This piece joins a rotor motor to its arm; 480 a year. Heights are from the arm's axis, distances from the rotor's.

- **Arm tube:** bore 42.05, ends 66 mm inboard. Holes underneath: 3.02 at 78 mm, 3.4 at 90 mm.
- **Motor:** foot 46 across, 6 mm below the axis, with four M4 threads on a 38 circle, at 45° to the arm. A 16 mm clip and the shaft's tail stand 3 mm below it. Windings come down to 8 mm above the axis, out to 37 mm radius; the turning ring to 10 mm, out to 42.5.
- **Speed controller:** flat face 15.5 mm below the axis, shedding part of its heat upward. M3 fixings 20 mm either side, along the arm.
- **Leads:** two of 4.5 mm and a signal pair pass from tube to controller. Their guide needs an M3 thread 29 mm inboard.

Lift is 59 N. Expect rain and vibration.

One piece of 6061-T6 does three jobs: plug for the tube, seat for the motor, and heat path for the controller. It is turned first, with a 41.75 seat 36 long, a thin flange and a 38.1 hollow for the leads. Then it is milled flat above and below.

The motor's deck is 9.5 mm thick. Rebates thin it to 5 mm under the motor screws, so their heads stay 0.5 mm clear of the controller. An 18 mm wide land between them keeps metal against its face. A 19 mm recess clears the shaft's clip.

Inboard of the deck the top is cut to 5 mm above the axis, 3 mm under the windings. A round-cornered window below lets the leads out. What remains there is two side walls, 1.8 thick and 20.5 high. They see about 59 x 45 / 256 mm³ = 10 MPa.

The model, in CadQuery:

```python
"""Motor mount. It is drawn from its inboard end, z = 0, outward along z, with +x downward; the rotor's axis crosses it at z = 102."""

import cadquery as cq

CLEAR = {3: 3.4, 4: 4.5}
EDGE = 0.5  # lead-in chamfer
PIN_FIT = 0.02  # interference
PIN_D = 3
PIN_HOLE = PIN_D - PIN_FIT
ROTOR_R = 600
COUPLING_R = 272
FLANGE_T = 4
SEAT_D = 41.75
SEAT_BORE = 38.1
NECK_X = 66  # from the rotor axis to the tube's end
TUBE_R = COUPLING_R + FLANGE_T
TUBE_L = ROTOR_R - NECK_X - TUBE_R
TUBE_SCREWS = (43, TUBE_L - 24)
TUBE_PINS = (30, TUBE_L - 12)
MOTOR_Z, MOUNT_STEP_Z, MOUNT_REBATE_Z, MOUNT_LAND_Z = -6, 5, -11, -15.5  # the motor's foot, the step under its rotor, its screws' seat, the speed controller's seat
MOUNT_SEAT_L, MOUNT_FLANGE, MOUNT_NOSE, MOUNT_LAND_W, MOUNT_RECESS, MOUNT_REBATE = 36, (44.2, 2), 25, 18, (19, 4.5), (56, 12.5, 4)
MOUNT_OPEN_X, MOUNT_HOLLOW_X, MOUNT_DECK_X, MOUNT_REBATE_X = -45, -33, -31, -20  # from the rotor axis
EXIT_X, EXIT_W, EXIT_Z, EXIT_CORNER = (-50, MOUNT_HOLLOW_X + 0.5), 25.6, -12, 3.5  # the leads' square-sided window in the mount's underside
CLAMP_X = -29
MOUNT_AXIS = MOUNT_SEAT_L + NECK_X
MOUNT_OUTSIDE = [(SEAT_D / 2 - EDGE, 0), (SEAT_D / 2, EDGE), (SEAT_D / 2, MOUNT_SEAT_L), (MOUNT_FLANGE[0] / 2, MOUNT_SEAT_L),
                 (MOUNT_FLANGE[0] / 2, MOUNT_SEAT_L + MOUNT_FLANGE[1]), (SEAT_D / 2, MOUNT_SEAT_L + MOUNT_FLANGE[1]), (SEAT_D / 2, MOUNT_AXIS + MOUNT_NOSE)]
MOUNT_INSIDE = [(SEAT_BORE / 2, 0), (SEAT_BORE / 2, MOUNT_AXIS + MOUNT_HOLLOW_X), (0, MOUNT_AXIS + MOUNT_HOLLOW_X), (0, MOUNT_AXIS + MOUNT_NOSE)]
POD_SCREW_X = 20
MOTOR_SCREW_R = 19  # 4 x M4 on a 38 circle
SIDES = (-1, 1)

MOUNT_SCREW, MOUNT_PIN = (z - TUBE_L + MOUNT_SEAT_L for z in (TUBE_SCREWS[1], TUBE_PINS[1]))
POD_SCREWS = [(s * POD_SCREW_X, 0) for s in SIDES]
MOUNT_TOP = cq.Plane(origin=(0, 0, MOUNT_AXIS), xDir=(0, 0, 1), normal=(-1, 0, 0))  # the brief's datums: x outward from the rotor's axis, z up from the arm's


def level(height):
    """A workplane at a height above the arm's axis."""
    return cq.Workplane(MOUNT_TOP).workplane(offset=height)


def mount_shelf(start, height, depth):
    """A cut right across the mount, from start to past its nose."""
    length = MOUNT_NOSE + 8 - start
    return level(height).center(start + length / 2, 0).rect(length, SEAT_D + 16).extrude(depth).edges("|X").fillet(7)


def mount_rebate(side):
    length, width, corner = MOUNT_REBATE
    return (
        level(MOUNT_REBATE_Z)
        .center(MOUNT_REBATE_X + length / 2, side * (MOUNT_LAND_W + width) / 2)
        .rect(length, width)
        .extrude(-SEAT_D)
        .edges("|X")
        .fillet(corner)
    )


def lead_exit():
    return (
        level(EXIT_Z)
        .center(sum(EXIT_X) / 2, 0)
        .rect(EXIT_X[1] - EXIT_X[0], EXIT_W)
        .extrude(-SEAT_D)
        .edges("|X")
        .fillet(EXIT_CORNER)
    )


CLAMP_SCREW = (CLAMP_X, 0)


def make_motor_mount():
    """One piece of metal from the tube to the motor's foot; the leads leave its hollow by a window in its underside."""
    mount = (
        cq.Workplane("XZ")
        .polyline(MOUNT_OUTSIDE + MOUNT_INSIDE[::-1])
        .close()
        .revolve(360, (0, 0, 0), (0, 1, 0))
        .cut(mount_shelf(MOUNT_OPEN_X, MOUNT_STEP_Z, SEAT_D))
        .cut(mount_shelf(MOUNT_DECK_X, MOTOR_Z, SEAT_D))
        .cut(mount_shelf(MOUNT_OPEN_X, MOUNT_LAND_Z, -SEAT_D))
    )
    for side in SIDES:
        mount = mount.cut(mount_rebate(side))
    mount = (
        mount.cut(lead_exit())
        .cut(level(MOTOR_Z).circle(MOUNT_RECESS[0] / 2).extrude(-MOUNT_RECESS[1]))
        .cut(level(MOTOR_Z).polarArray(MOTOR_SCREW_R, 45, 360, 4).circle(CLEAR[4] / 2).extrude(-SEAT_D))
        .cut(level(MOTOR_Z).pushPoints([*POD_SCREWS, CLAMP_SCREW]).circle(3 / 2).extrude(-SEAT_D))
    )
    for z, d in ((MOUNT_SCREW, 3), (MOUNT_PIN, PIN_HOLE)):
        mount = mount.cut(cq.Workplane("YZ", origin=(SEAT_D / 2, 0, z)).circle(d / 2).extrude(-5))
    return mount


result = make_motor_mount()
```
